Two soft silicone roots hang through the roof of a small robot's housing, and this hidden piece must lock both from below so that a 50 N upward pull on either ear cannot draw it out. Taking the midpoint between the roots as datum, they stand at x ±12, each 11 wide and 10 mm long, with an eye 4.7 wide and 2.8 mm high running front to back close under the roof; the roof's openings are 10.3 mm long. It is fitted by hand through the open back, between ribs 38 mm apart, must not work loose in a drop, and is needed 50,000 times a year.

One fork locks both ears in a single push. It is ABS, injection moulded in two plates parted at mid-thickness, and works either way up, so it cannot be fitted wrongly.

A prong bridges the roof's opening like a short beam. At 4.5 × 2.8 mm it sees (50 × 10.3 / 8) / (4.5 × 2.8² / 6) = 11 MPa, well within ABS. It keeps its full thickness for 3 mm past the root, so it bears on the roof at the front as well as at the heel.

The tips narrow to 2.5 mm and thin down to find the eyes. Behind them, barbs 0.4 mm proud on each side stretch the silicone and spring out beyond the root. The heel leaves 0.5 mm of play so the barbs can clear. A 5 mm bar joins the prongs, and a 10 mm wide tab gives the fingers a grip.

The part in OpenSCAD (millimetres):

```openscad
// Ear keeper. A fork with two barbed prongs and a tab to grip, the same either way up.

$fn = 96;

WIDTH = 67.5;
DEPTH = 67;
ROOT_X = 12;
ROOT_L = 10;
PRONG_W = 4.5;
PRONG_T = 2.8;
PRONG_BARB = 0.4;
PRONG_LAND = 3;
PRONG_TIP = 4;
KEEPER_BAR = 5;
KEEPER_GRIP = [10, 6];
KEEPER_R = 0.8;

side = PRONG_W / 2;
shoulder = -ROOT_L / 2;
heel = ROOT_L / 2 + 0.5;
tip = shoulder - PRONG_LAND - PRONG_TIP;

function reversed(points) = [for (i = [len(points) - 1 : -1 : 0]) points[i]];

// A quarter turn about (x, y), from angle a to angle b
function arc(x, y, a, b) =
    let (steps = $fn / 4)
    [for (i = [0 : steps])
        let (t = a + (b - a) * i / steps)
        [x + KEEPER_R * cos(t), y + KEEPER_R * sin(t)]];

module plan() {
    r = KEEPER_R;
    grip_x = KEEPER_GRIP[0] / 2;
    bar_y = heel + KEEPER_BAR;
    half = [
        [side, shoulder],
        [side + PRONG_BARB, shoulder],
        [side + PRONG_BARB, shoulder - 1],
        [side - 1, tip]
    ];
    right = concat(
        arc(grip_x - r, bar_y + KEEPER_GRIP[1] - r, 90, 0),
        arc(grip_x + r, bar_y + r, 180, 270),
        arc(ROOT_X + side - r, bar_y - r, 90, 0),
        [for (p = half) [ROOT_X + p[0], p[1]]],
        [for (p = reversed(half)) [ROOT_X - p[0], p[1]]],
        arc(ROOT_X - side - r, heel - r, 0, 90)
    );
    polygon(concat(right, [for (p = reversed(right)) [-p[0], p[1]]]));
}

// Side view: full thickness, thinning towards the tips of the prongs
module profile() {
    polygon([
        [tip, -PRONG_T / 4],
        [tip + PRONG_TIP, -PRONG_T / 2],
        [DEPTH, -PRONG_T / 2],
        [DEPTH, PRONG_T / 2],
        [tip + PRONG_TIP, PRONG_T / 2],
        [tip, PRONG_T / 4]
    ]);
}

module keeper() {
    intersection() {
        linear_extrude(height = 2 * PRONG_T, center = true)
            plan();
        rotate([90, 0, 90])
            linear_extrude(height = WIDTH, center = true)
                profile();
    }
}

keeper();
```
